Fourteen rollers carry and guide the tracks of each machine, 700 a year. In every one a shaft turns in a fixed housing, with a wheel on each end. Design the housing.

Datum: the shaft's axis, at mid-length. Two 6205 bearings (52 outside, 15 wide) sit with their inner faces 12 mm from the middle, and are pressed on the shaft. Outside them come two lip seals, 52 x 7, from 28 to 35 mm. The wheels' inner faces turn at 38 mm.

The housing is screwed to a flat face 37 mm from the axis, with two M10 x 20 screws 90 mm apart, square to the shaft. The thread there is 12 mm deep. On the opposite side the track's guide horns pass as near as 37 mm to the axis.

Each wheel can push with 2.4 kN. The rollers run in mud and water.

Seven hundred a year pay for a pattern, and a round barrel with a flat foot is a natural casting, so this is sand-cast iron with a cored bore.

The barrel is 68 across and 70 long. That leaves 3 mm to the horns and 3 mm to each wheel, and still 7 to 8 mm of iron round the bearings; the difference is draft.

Both seats are bored to 52 mm from the ends, each deep enough for bearing and seal. Between them a 45 mm bore leaves shoulders 23.6 mm apart. The bearings' inner faces are 24 apart, so the shaft floats 0.4 mm and cannot jam them.

The foot is 112 x 60 and 14 thick. It is spot-faced to 9 mm under the screw heads, which puts 11 mm of screw into the 12 mm thread. It is milled first, and the bores follow.

CAD program (CadQuery, mm):

```python
"""Roller housing."""

import math

import cadquery as cq

DRAFT, CAST_R = 2, 3
BEARING_OD = 52
COLLAR_L = 24
END_PLAY = 0.4
SHOULDER_D = 45
BARREL_D, BARREL_L = 68, 70
LEAD_IN = 1
FOOT_UP, FOOT_T, FOOT_L, FOOT_W, FOOT_BOLTS, SPOT_D, SPOT_UNDER = 37, 14, 112, 60, 90, 20, 9
CLEAR = {3: 3.4, 4: 4.5, 5: 5.5, 6: 6.6, 8: 9, 10: 11, 12: 13.5}
SIDES = (1, -1)


def mirrored(points):
    return points + [(r, -z) for r, z in reversed(points)]


SEAT_FLOOR = (COLLAR_L - END_PLAY) / 2


def seats(d):
    return mirrored([(0, BARREL_L / 2), ((d + LEAD_IN) / 2, BARREL_L / 2), (d / 2, (BARREL_L - LEAD_IN) / 2), (d / 2, SEAT_FLOOR), (SHOULDER_D / 2, SEAT_FLOOR)])


def housing_casting(stock=0):
    """Barrel along z, foot toward +y."""
    web_r = BARREL_D / 2 - 1
    fillet_r = CAST_R + 1
    end = FOOT_L / 2
    under = FOOT_UP - FOOT_T
    top = under + FOOT_T + 1.5 + stock

    # centre of the fillet between barrel and foot, and where it meets the barrel
    cy = under - fillet_r
    cx = math.sqrt((web_r + fillet_r) ** 2 - cy**2)
    tx, ty = (c * web_r / (web_r + fillet_r) for c in (cx, cy))

    foot = (
        cq.Workplane("XY")
        .moveTo(-end, top)
        .lineTo(end, top)
        .lineTo(end, under + fillet_r)
        .tangentArcPoint((end - fillet_r, under), relative=False)
        .lineTo(cx, under)
        .tangentArcPoint((tx, ty), relative=False)
        .threePointArc((0, -web_r), (-tx, ty))
        .tangentArcPoint((-cx, under), relative=False)
        .lineTo(-end + fillet_r, under)
        .tangentArcPoint((-end, under + fillet_r), relative=False)
        .close()
        .extrude(FOOT_W / 2, taper=DRAFT - 0.5)
    )
    barrel = cq.Workplane("XY").circle(BARREL_D / 2).extrude(BARREL_L / 2 + stock, taper=DRAFT - 0.5)
    return foot.union(barrel).mirror("XY", union=True)


# everything above the machined foot face
foot_stock = cq.Workplane("XY").box(2 * FOOT_L, 10, 2 * FOOT_W, centered=(True, False, True)).translate((0, FOOT_UP, 0))
bore = cq.Workplane("XZ").polyline(seats(BEARING_OD)).close().revolve(360, (0, 0, 0), (0, 1, 0))

result = (
    housing_casting()
    .cut(foot_stock)
    .cut(bore)
    .copyWorkplane(cq.Workplane("XZ"))
    .pushPoints([(s * FOOT_BOLTS / 2, 0) for s in SIDES])
    .cboreHole(CLEAR[10], SPOT_D, FOOT_UP - SPOT_UNDER)
)
```
